Floor stringers of 41 mm strut, with 4.5 mm corner radii, cross at right angles on top of an adjustable post, and this part is the seat that keeps them in line and holds them down. From the axis of the post's levelling screw, each of the four arms has an M10 bolt at 43.5 mm, put in from below, and the seat is permanently fixed on a steel collar 42 mm across, which turns with it for levelling. Each bolt brings down 3.75 kN with a factor of 1.5 against yield, or one alone 4.5 kN without permanent set; the stringers can be propped up only 10 mm to slide the seat out, the air is indoor with some condensation, and 20,000 are needed a year.

Flat beds with raised corners between them seat the stringers both ways. The corners rise 4 mm, well inside the 10 mm allowed for sliding out. Each bed is 39 mm wide at the foot of its 35° ramps, which leaves a rounded 41 mm strut about 1.6 mm of play a side.

With a 4 mm weld round the collar, the bolt's lever is 43.5 - 25 = 18.5 mm. Spreading at 45° from the hole, the load works on 48 mm of plate. In 6 mm S355, 4.5 kN gives 83,250 / 288 = 289 MPa, which leaves no permanent set, but 3.75 kN gives 241 MPa, a factor of 1.47 and just short of the 1.5 needed. The plate is therefore 6 mm S420MC, which yields at 420 MPa and gives a factor of 1.74. That steel should not be bent tighter than its own thickness, so the ramps have an inside radius of 6 mm and a slope of 35°, where the two bends take up 18 × (1 - cos 35°) = 3.3 mm of the 4 mm rise; at 45° they would need 5.3 mm. Where the beds cross, each raised corner is rounded to 12 mm in plan, as the ramp and its upper bend take up 9.5 mm of that radius. At 5 mm, 3.75 kN would give 347 MPa, a factor of only 1.2 even in that steel.

The outline is a 120 mm octagon, with 16.5 mm of metal beyond each hole's centre. It is blanked, its corners are pressed up at one thickness, and the 11 mm holes are pierced last so that forming cannot shift them. It is zinc plated after welding.

CAD program (CadQuery, mm):

```python
"""Head plate."""

from math import radians, tan
import cadquery as cq

HOLE_D = 11
HEAD, HEAD_CUT, HEAD_PCD = 120, 30, 87
HEAD_T = 6  # S420MC
BED_W, PAD_RISE, PAD_CORNER = 39, 4, 12  # the ramp and its upper bend take up 9.5 of the corner
RAMP_ANGLE, RAMP_BEND = 35, 6  # ramps rounded to a full thickness inside, as S420MC needs


def head_form(depth):
    """A block whose top is the head's upper face (depth 0) or its lower face (depth HEAD_T)."""
    bed, shift = HEAD_T - depth, depth * tan(radians(RAMP_ANGLE / 2))
    pad = (
        cq.Sketch()
        .rect(HEAD - 2 * shift, HEAD - 2 * shift)
        .vertices()
        .fillet(PAD_CORNER - shift)
        .reset()
    )
    pad_feet = cq.selectors.BoxSelector(
        (-1.25 * HEAD, -1.25 * HEAD, bed - 0.1), (1.25 * HEAD, 1.25 * HEAD, bed + 0.1)
    )
    return (
        cq.Workplane("XY", origin=(0, 0, bed))
        .rect(3 * HEAD, 3 * HEAD)
        .extrude(-HEAD / 4)
        .rarray(BED_W + HEAD, BED_W + HEAD, 2, 2)
        .placeSketch(pad)
        .extrude(PAD_RISE, taper=90 - RAMP_ANGLE)
        .edges(">Z")
        .fillet(RAMP_BEND + HEAD_T - depth)
        .edges(pad_feet)
        .fillet(RAMP_BEND + depth)
    )


upper, lower = head_form(0), head_form(HEAD_T)
head = (
    cq.Workplane("XY")
    .box(HEAD, HEAD, HEAD_T + PAD_RISE, centered=(True, True, False))
    .edges("|Z")
    .chamfer(HEAD_CUT)
    .polarArray(HEAD_PCD / 2, 0, 360, 4)
    .circle(HOLE_D / 2)
    .cutThruAll()
    .intersect(upper)
    .cut(lower)
)

result = head
```
